This is the plunger shaft of an adjustable pipette. It passes the thumb's push to a stop and sets the volume by turning. Heights are from that stop's face, with the shaft at rest at 10 µL.

- Nut, -7 to -2 mm: 6 mm thread, pitch 1.27 mm. It can't turn, but slides down with the shaft when the thumb pushes. The shaft screws down nine turns, and must end against the nut 0.2 turn later.
- Stop: opening 7.2 mm, bore above it 8.24 mm. The shaft lands after 12.7 mm, with up to 30 N.
- Guide bore 8.2 mm, from 9.2 to 16.8 mm.
- Below, from -7.55 mm down: a sleeve to be carried, with a hexagon socket 3.74 mm across flats and 9.5 mm deep, one corner filled 1.67 mm from the axis.
- Top: a clutch plug, 5 mm hexagon, standing on a floor at 34 mm. Its M2 screw needs a metal thread below that, 4 mm long. A button with an 8.2 mm bore turns round the top, up to 36 mm.

Dial torque is 15 N mm, spring thrust up to 13 N. We need 50,000 a year.

Any creep or swelling here shifts the delivered volume, so I use PBT-GF30, which is stiff and takes up little water. At this volume the thread is moulded in a split tool instead of cut.

From below there are a 3.8 mm hexagon tang, 9 mm long with one corner off for a press fit one way only, and then 15 mm of thread. A relief of 4.2 mm diameter clears the nut's crests. During a stroke the only thrust on it is that of the springs: 13 N on 13.9 mm² is 0.9 MPa. At the end of the range the neck tightens against the nut and stretches the relief: 15 N mm at 1.27 mm pitch gives at most 2π × 15 / 1.27 = 74 N, or 5.3 MPa, but a hand can turn much harder against the end, with some 500 N mm. Friction then takes most of it: at a coefficient of 0.15, in the thread at 2.6 mm radius and under the neck at 2.8 mm, the pull is 500 / (1.27 / 2π + 0.15 × 5.4) = 494 N, or 36 MPa. The neck's friction takes 207 N mm, and the other 293 N mm twist the relief with 20 MPa. Together that is √(36² + 3 × 20²) = 50 MPa. PBT-GF30 breaks at over 100 MPa, so it holds.

The 6.8 mm neck starts 9.2 turns above the nut and ends the range. The 8 mm stem's shoulder lands on the stop between 3.6 and 4.0 mm radius; 30 N there is 3.1 MPa.

A solid 8 mm stem would sink in the mould. Six flutes 0.55 mm deep and a central core bring its walls to 2 to 3 mm. The top has a 5.1 mm hexagon socket and, below it, a 3 mm seat for a brass insert.

The part in CadQuery (millimetres):

```python
"""Shaft. Height 0 is 78 mm below the stop's face."""

import math
import cadquery as cq

PLAY = 0.1
PITCH = 1.27
TURNS = 9
OVERRUN = 0.2  # turns past each end of the scale
STROKE = (TURNS + 1) * PITCH
SCREW_D, SCREW_L, NECK_D, STEM_D, TANG_AF, TANG_L, SOCKET_AF = 6, 15, 6.8, 8, 3.8, 9, 5
SHAFT_TOP = 114.9
CORED_Z = 88.5
PLUG_Z = 112
INSERT_D = 3
INSERT_L = 4
NUT_H = 5
DOG_GAP = 0.3
FIRST_STOP_Z = 78
SHOULDER_Z = (76, 77.5)
NUT_Z = SHOULDER_Z[0] - NUT_H
SCREW_Z = NUT_Z - OVERRUN * PITCH - DOG_GAP
NECK_Z, STEM_Z = SHOULDER_Z[0] + (TURNS + OVERRUN) * PITCH, FIRST_STOP_Z + STROKE
BUTTON_Z = 111.5


def turn(*points):
    """Revolves an outline of (radius, height) about an upright axis."""
    return cq.Workplane("XZ").polyline(points).close().revolve(360, (0, 0, 0), (0, 1, 0))


def hexagon(flats, z0, z1):
    """A hexagonal prism from one height to another."""
    return cq.Workplane("XY", origin=(0, 0, z0)).polygon(6, 2 * flats / math.sqrt(3)).extrude(z1 - z0)


relief, floor = SCREW_Z + SCREW_L, PLUG_Z - INSERT_L - 0.5

# screw, relief that clears the nut's crests, neck, and stem, whose shoulder lands on the stop sleeve
shaft = turn(
    (0, SCREW_Z), (SCREW_D / 2, SCREW_Z), (SCREW_D / 2, relief), (2.1, relief), (2.1, NECK_Z - 0.2), (2.3, NECK_Z),
    (NECK_D / 2 - 0.15, NECK_Z), (NECK_D / 2, NECK_Z + 0.4), (NECK_D / 2, STEM_Z), (STEM_D / 2, STEM_Z),
    (STEM_D / 2, SHAFT_TOP), (0, SHAFT_TOP),
)

# carries the spline sleeve; a hexagon with one corner off, so that the sleeve goes on one way
corner = (
    cq.Workplane("XY", origin=(TANG_AF / 2 - 0.2, 0, SCREW_Z - TANG_L))
    .box(2, 4, TANG_L, centered=(False, True, False))
)
tang = hexagon(TANG_AF, SCREW_Z - TANG_L, SCREW_Z).cut(corner).faces("<Z").edges().chamfer(0.3)
shaft = shaft.union(tang)

flute = (
    cq.Workplane("XY", origin=(0, 0, STEM_Z + 1.5))
    .center(7.45, 0)
    .circle(4)
    .extrude(BUTTON_Z - 0.5 - (STEM_Z + 1.5))
)
for k in range(6):
    shaft = shaft.cut(flute.rotate((0, 0, 0), (0, 0, 1), 30 + 60 * k))

# coring, seat for the insert and socket for the clutch
shaft = shaft.cut(
    turn((0, CORED_Z), (1.15, CORED_Z), (1.4, floor), (INSERT_D / 2, floor), (INSERT_D / 2, PLUG_Z), (0, PLUG_Z))
)
shaft = shaft.cut(hexagon(SOCKET_AF + PLAY, PLUG_Z, SHAFT_TOP))

result = shaft
```
